Base of an RFID controller's case, 120 mm long. Datum: centre of the underside at the front end; x across, y back, z up.

- Frame: M4 screws with 7 mm heads, driven from above at x ±47.5, y 25 and 95. Holes may be 0.5 mm out across, 3 mm along.
- Circuit board: 77 wide, 1.6 thick, underside at z 6.2. It slides in from the front; this part holds it vertically and sideways.
- End plates: M2.5 thread-forming screws at x ±38, z 3.5, reaching 6.8 mm in, up to 20 N pull each. They must earth this part.
- Cover: rests at z 12.5, outer faces at x ±41. Its tongues hang to z 10.5 between x 37.55 and 38.75 on both sides. Flutes of radius 1.1 run along the sides, centred at x 41.55, 3 mm apart, one on the joint.
- Cleanroom, isopropanol wiping.
- 2,000 a year; tooling under 5,000 euros.

Everything except the frame screws runs the full length, so one extruded profile in 6063 does most of the work. Only the ends and four slots are milled.

Board slots 2.0 mm high leave 0.4 mm for sliding and cover 2.5 mm of each edge. Below them are 2.2 mm ports for the end screws. Each port opens inwards, which keeps the die solid, but its mouth is only 1.5 mm wide, so a 2.5 mm screw stays in. The screws cut through the clear anodising and earth the shell.

The grooves are 1.7 mm wide and go down to z 10, leaving the tongues 0.25 mm on each side and 0.5 mm below.

Flanges 1.3 mm thick reach x 52. The wall's 2 mm root radius ends at x 43. A screw head begins at x 44 if its hole is true, and at x 43.5 with the hole 0.5 mm out inwards, so it sits flat with 0.5 mm to spare. A 3 mm radius would end at x 44, and the head would then ride 0.04 mm up it. Slots of 5.5 x 12.5 mm take up the frame's hole errors.

CAD program (CadQuery, mm):

```python
"""Lower shell."""

from math import cos, radians, sin, tan
import cadquery as cq

WIDTH, HEIGHT, LENGTH, SPAN = 82, 28, 120, 104
SKIN = 1.3  # flanges and floor
WALL = 2
ROOT_R = 2  # ends short of the M4 screws' heads
EDGE_R = 0.4
FLUTES, FLUTE_PITCH, FLUTE_R, FLUTE_DEPTH = 6, 3, 1.1, 0.55
SLOT_L, SLOT_W, SLOT_GRID = 12.5, 5.5, (95, 70)  # for the machine's M4 screws
SCREW_GRID = (76, 21)
SEAM_Z = (HEIGHT - FLUTE_PITCH) / 2  # the shells meet at the bottom of a flute
TONGUE_W, TONGUE_H, PLAY = 1.2, 2, 0.5
RAIL_X = 36  # inner face of the screw ports and board slots
PORT_D = 2.2
PORT_ANGLE = 70
OUTER_X, INNER_X = WIDTH / 2, WIDTH / 2 - WALL
BOARD_T = 1.6
BOARD_SLOT = 2
BOARD_TOP = 7.8
BOARD_Z = BOARD_TOP - BOARD_T


def row(count, pitch, middle=0):
    return [middle + (i - (count - 1) / 2) * pitch for i in range(count)]


SCREW_X, SCREW_Z = row(2, SCREW_GRID[0]), row(2, SCREW_GRID[1], HEIGHT / 2)
FLUTE_AXES = [(OUTER_X + FLUTE_R - FLUTE_DEPTH, z) for z in row(FLUTES, FLUTE_PITCH, HEIGHT / 2)]
SLOTS = [(x, y) for x in row(2, SLOT_GRID[0]) for y in row(2, SLOT_GRID[1], LENGTH / 2)]


def port_mouth(z):
    """The V that opens a screw port to the inside, from top to bottom."""
    angle = radians(PORT_ANGLE / 2)
    half = (SCREW_X[1] - RAIL_X) * tan(angle)
    x, dz = SCREW_X[1] - PORT_D / 2 * cos(angle), PORT_D / 2 * sin(angle)
    return (RAIL_X, z + half), (x, z + dz), (x, z - dz), (RAIL_X, z - half)


groove_x, groove_z = INNER_X - TONGUE_W - PLAY, SEAM_Z - TONGUE_H - PLAY
mouth = port_mouth(SCREW_Z[0])

half_shell = (
    cq.Workplane("XZ")
    .polyline([
        (0, 0), (SPAN / 2, 0), (SPAN / 2, SKIN), (OUTER_X, SKIN), (OUTER_X, SEAM_Z),
        (INNER_X, SEAM_Z), (INNER_X, groove_z), (groove_x, groove_z), (groove_x, SEAM_Z),  # groove
        (RAIL_X, SEAM_Z), (RAIL_X, BOARD_Z + BOARD_SLOT), (INNER_X, BOARD_Z + BOARD_SLOT),  # board slot
        (INNER_X, BOARD_Z), (RAIL_X, BOARD_Z), *mouth[:2],
    ])
    .threePointArc((SCREW_X[1] + PORT_D / 2, SCREW_Z[0]), mouth[2])
    .lineTo(*mouth[3])
    .lineTo(RAIL_X, SKIN)
    .lineTo(0, SKIN)
    .close()
    .extrude(-LENGTH)
    .edges(cq.selectors.NearestToPointSelector((OUTER_X, LENGTH / 2, SKIN)))
    .fillet(ROOT_R)
    .edges("|Y")
    .filter(lambda e: RAIL_X - 0.01 < e.Center().x < INNER_X + 0.01 or e.Center().x > SPAN / 2 - 0.01)
    .fillet(EDGE_R)
)

flutes = cq.Workplane("XZ").pushPoints(FLUTE_AXES).circle(FLUTE_R).extrude(-LENGTH)
slots = cq.Workplane("XY").pushPoints(SLOTS).slot2D(SLOT_L, SLOT_W, 90).extrude(SKIN)

result = half_shell.cut(flutes).mirror("YZ", union=True).cut(slots)
```
